- Closes the top of a sealed underwater box round a pump motor's shaft, and has to cool that motor: 20 W for two hours at a time, with no air flow in the box.
- Datum: the motor's face, z 0, z toward the water; shaft axis.
- Motor, 1.05 kg, 63 mm across its face: 8 mm shaft at 2,800 rpm, 12 mm pilot 2 high, four M4 holes on a 32 mm circle.
- Bought shaft seal 8 x 16 x 5.
- Box: 46.3 mm bore, underside of its top at z 0, face at z 11; O-ring 46 x 3 in a step 50.8 mm across, z 7 to 10.5. Two pilot holes for 2.9 mm screws, opposite each other at radius 33, 45 degrees from a motor hole.
- The impeller begins at z 29 and draws pool water, up to 30 °C, across the flange.
- 49 kPa outside. 40,000 a year.

Heat decides the material. Through 7.5 mm of brass over the 46 mm face, 20 W needs 20 x 0.0075 / (120 x 0.00166) = 0.8 K. Through 3.5 mm of a plastic at 0.3 W/m K it would need about 140 K. The brass has to lie flat on the motor, and has the pump's inflow on its other side.

Flat contact decides the spigot's length. The motor is wider than the bore, so with a spigot of 11 mm, as long as the box's top is thick there, its face also meets the plastic underside. If that top is moulded 0.1 mm too thick, 0.1 mm of air stays between motor and brass, and costs 20 x 0.0001 / (0.026 x 0.00166) = 46 K. So the spigot is 11.3 mm long under the rim, and the motor touches only brass, 0.3 mm clear of the plastic. Motor and impeller sit 0.3 mm lower in the box for it, which the designers of box and impeller are asked to allow for: measured from the motor's face, the underside of the box's top is now at z 0.3 and its face at z 11.3.

The blank is forged, with a ring groove in the wet face that saves metal and adds wetted surface. Turning then gives the surfaces that seal: the 46 mm spigot, which squeezes the O-ring by 20%, and the 16 mm bore for the shaft seal. Drilling adds the holes.

Each motor screw sits in a 9.6 mm well on a 3.5 mm floor, with a recess 1.15 mm deep for a small O-ring under its head, so water can't follow the thread. Two ears, 2.5 mm thick, take the 2.9 mm screws. Outside pressure pushes the flange onto its seat, so they carry little.

The part in OpenSCAD (millimetres):

```openscad
// Pump flange. Brass, between the motor's face and the impeller's inflow: it gives the pump's 20 W to the water.

$fn = 192;
eps = 0.01;

WALL = 2.5;
SMALL_CLEAR = 3.2;
SPIGOT = 46;
COLLAR = 11 + 0.3;  // the box's height here, and what keeps the motor's face clear of its plastic
EAR_R = 33;
EAR_ANGLE = 45;
MOTOR_PCD = 32;
FLANGE_PLATE = 3.5;
FLANGE_RIM = 4.4;
MOTOR_PILOT = 12;
SEAL_D = 16;
SEAL_Z = 3;
SCREW_HOLE = 4.2;
SCREW_WELL = 9.6;
SCREW_RECESS = [7.6, 1.15];  // diameter, depth

r = SPIGOT / 2;
top = COLLAR + WALL;
pilot = MOTOR_PILOT / 2 + 0.1;
seat = SEAL_D / 2;

module rod(d, z0, z1) {
    translate([0, 0, z0]) cylinder(d = d, h = z1 - z0);
}

module at_ears() {
    for (a = [0, 180]) rotate(EAR_ANGLE + a) translate([EAR_R, 0, 0]) children();
}

module at_motor_holes() {
    for (a = [0:90:270]) rotate(a) translate([MOTOR_PCD / 2, 0, 0]) children();
}

// The ears start inside the rim.
module flange_ears() {
    translate([0, 0, COLLAR]) linear_extrude(WALL) difference() {
        hull() at_ears() circle(d = 8);
        circle(r = r + FLANGE_RIM / 2);
    }
}

// For the ears' screws, and for the motor's, each with an O-ring under its head, on the wet side.
module flange_holes() {
    at_ears() rod(SMALL_CLEAR, COLLAR - eps, top + eps);
    at_motor_holes() {
        rod(SCREW_HOLE, -eps, FLANGE_PLATE + eps);
        rod(SCREW_RECESS[0], FLANGE_PLATE - SCREW_RECESS[1], FLANGE_PLATE + eps);
    }
}

// The forged groove in the pump flange's wet face.
module flange_dish() {
    floor_z = 7.5;
    fillet = 2;
    slope = atan(1 / (top + 1 - floor_z));  // of the groove's sides, from upright
    inset = fillet * tan(45 - slope / 2);   // from a floor corner to its fillet's centre
    rotate_extrude() hull() {
        for (x = [11.6 + inset, 20 - inset]) translate([x, floor_z + fillet]) circle(fillet);
        polygon([[10.6, top + 1], [21, top + 1], [15.8, floor_z + fillet]]);
    }
}

difference() {
    union() {
        // the seat in the middle takes a lip seal 8 x 16 x 5
        rotate_extrude() polygon([
            [pilot, 0], [r - 0.8, 0], [r, 0.8], [r, COLLAR],
            [r + FLANGE_RIM, COLLAR], [r + FLANGE_RIM, top],
            [seat + 0.5, top], [seat, top - 0.5], [seat, SEAL_Z], [pilot, SEAL_Z]
        ]);
        flange_ears();
    }
    flange_dish();
    at_motor_holes() rod(SCREW_WELL, FLANGE_PLATE, top + eps);
    flange_holes();
}
```
